- Connects two small solenoid valves, one fill and one vent, to one air zone of a compression stocking. It stands on a 1.6 mm circuit board.
- Datum: the board's top, midway between the valves, on the valve face. x points toward the valves, y along the face, z up.
- Valve axes at y = −5.2 (fill) and +5.2 (vent), z = 4. Each has a 2 mm pilot that enters 2.1 mm, and a side port 2.5 mm above it. A 0.5 mm silicone face seal, squeezed to 0.4 mm, surrounds both.
- A 2.2 mm thread-forming screw at y = 0, z = 4 draws both valves on and reaches 4.8 mm in.
- The board has a 2.4 mm hole at x = −6.5, y = 8.2 for a 2.2 × 8 mm thread-forming screw from below, and a 2.3 mm hole at x = −5, y = −7 for a peg.
- Supply and exhaust each arrive by a 2.4 mm steel stub, which enters 3.8 mm. The zone's PVC tube is 3 mm across and solvent-bonded.
- A relief valve with a 2.4 mm stem, 2 mm long, must guard the zone even with both valves shut.
- Air at up to 65 mmHg. 40 a year.

Four air connections and two valves have to meet in a few millimetres. I mill a block of 9 × 22 × 10 mm from ABS, which bonds to PVC with solvent, and make every passage a straight drilling: 1.2 mm for the valves' side ports and 1.5 mm for the rest.

A gallery at x = −6.4, z = 6.5 joins both side ports, the relief valve and the zone's tube. No valve can cut the relief valve off. The supply runs in from the same end to the fill valve's pilot. The vent valve's pilot leads to a stub on top through a cross drilling from the far end, which a 2 mm bung shuts.

On the crowded end the supply's 2.5 mm seat and the tube's 3.1 mm socket leave 1.3 mm of wall between them. The screw's pilot hole is 1.8 mm and 5.5 mm deep, and ends clear of the gallery.

A peg and a screw hole underneath fix the block to the board, so that it can't turn on the one screw.

The model, in CadQuery:

```python
"""Manifold. Feeds the fill valve's seat, joins both valves and the relief valve to the zone by a gallery, and leads the vent valve's seat to the stub on top."""

import cadquery as cq

FEED_SEAT = 3.1
FEED_DEEP = 4.5
STUB_SEAT = 2.5
STUB_DEEP = 4
BOSS_PILOT = 1.8
BOSS_DEEP = 7
MANIFOLD_W, MANIFOLD_L, MANIFOLD_H, MANIFOLD_R = 9, 22, 10, 0.6
CHANNEL, SIDE_PORT, CHANNEL_PAST, SEAT_X, GALLERY_X, EXHAUST_Y, RELIEF_Y = 1.5, 1.2, 0.3, -3.2, -6.4, 8.2, 2  # its drillings
BUNG_D, BUNG_L = 2, 2  # shuts the exhaust's cross drilling
MANIFOLD_SCREW, MANIFOLD_PEG, PEG_D, PEG_L = (-6.5, 8.2), (-5, -7), 2, 1.4  # the screw comes up through the board
ZONE_RELIEF_STEM = 2
VALVE_Y = {"fill": -5.2, "vent": 5.2}
VALVE_W = 8
SPIGOT_D = 2
SPIGOT_L = 2.3
SPIGOT_PLAY = 0.1
PORT_RISE = 2.5
KEEPER_PILOT = 5.5


def pointing(origin, way):
    """A workplane whose z runs along way."""
    return cq.Workplane(cq.Plane(origin=origin, normal=way))


def manifold_drillings():
    """Each hole's mouth, its way into the block, its diameter and its depth."""
    fill, vent, end, seat_z = VALVE_Y["fill"], VALVE_Y["vent"], MANIFOLD_L / 2, VALVE_W / 2
    gallery_z = seat_z + PORT_RISE
    # Each passage: mouth, way, the seat at its mouth, and how far it runs to the one that it meets
    passages = {"supply": ((SEAT_X, -end, seat_z), (0, 1, 0), STUB_SEAT, STUB_DEEP, end + fill),
                "zone": ((GALLERY_X, -end, gallery_z), (0, 1, 0), FEED_SEAT, FEED_DEEP, end + vent),
                "exhaust": ((SEAT_X, EXHAUST_Y, MANIFOLD_H), (0, 0, -1), STUB_SEAT, STUB_DEEP, MANIFOLD_H - seat_z),
                "relief": ((GALLERY_X, RELIEF_Y, MANIFOLD_H), (0, 0, -1), STUB_SEAT, ZONE_RELIEF_STEM + 0.2, MANIFOLD_H - gallery_z),
                "bung": ((SEAT_X, end, seat_z), (0, -1, 0), BUNG_D + SPIGOT_PLAY, BUNG_L, end - vent),
                **{f"{job} seat": ((0, y, seat_z), (-1, 0, 0), SPIGOT_D + SPIGOT_PLAY, SPIGOT_L, -SEAT_X) for job, y in VALVE_Y.items()}}
    return {**{name: [(at, way, seat, deep), (at, way, CHANNEL, run + CHANNEL_PAST)] for name, (at, way, seat, deep, run) in passages.items()},
            **{f"{job} side": [((0, y, gallery_z), (-1, 0, 0), SIDE_PORT, CHANNEL_PAST - GALLERY_X)] for job, y in VALVE_Y.items()},
            "keeper": [((0, 0, seat_z), (-1, 0, 0), BOSS_PILOT, KEEPER_PILOT)],
            "foot": [((*MANIFOLD_SCREW, 0), (0, 0, 1), BOSS_PILOT, BOSS_DEEP)]}


part = (
    cq.Workplane("XY", origin=(-MANIFOLD_W, 0, 0))
    .box(MANIFOLD_W, MANIFOLD_L, MANIFOLD_H, centered=(False, True, False))
    .edges("|Z")
    .fillet(MANIFOLD_R)
)
part = part.union(cq.Workplane("XY").center(*MANIFOLD_PEG).circle(PEG_D / 2).extrude(-PEG_L))
for holes in manifold_drillings().values():
    for at, way, d, deep in holes:
        part = part.cut(pointing(at, way).circle(d / 2).extrude(deep))

result = part
```
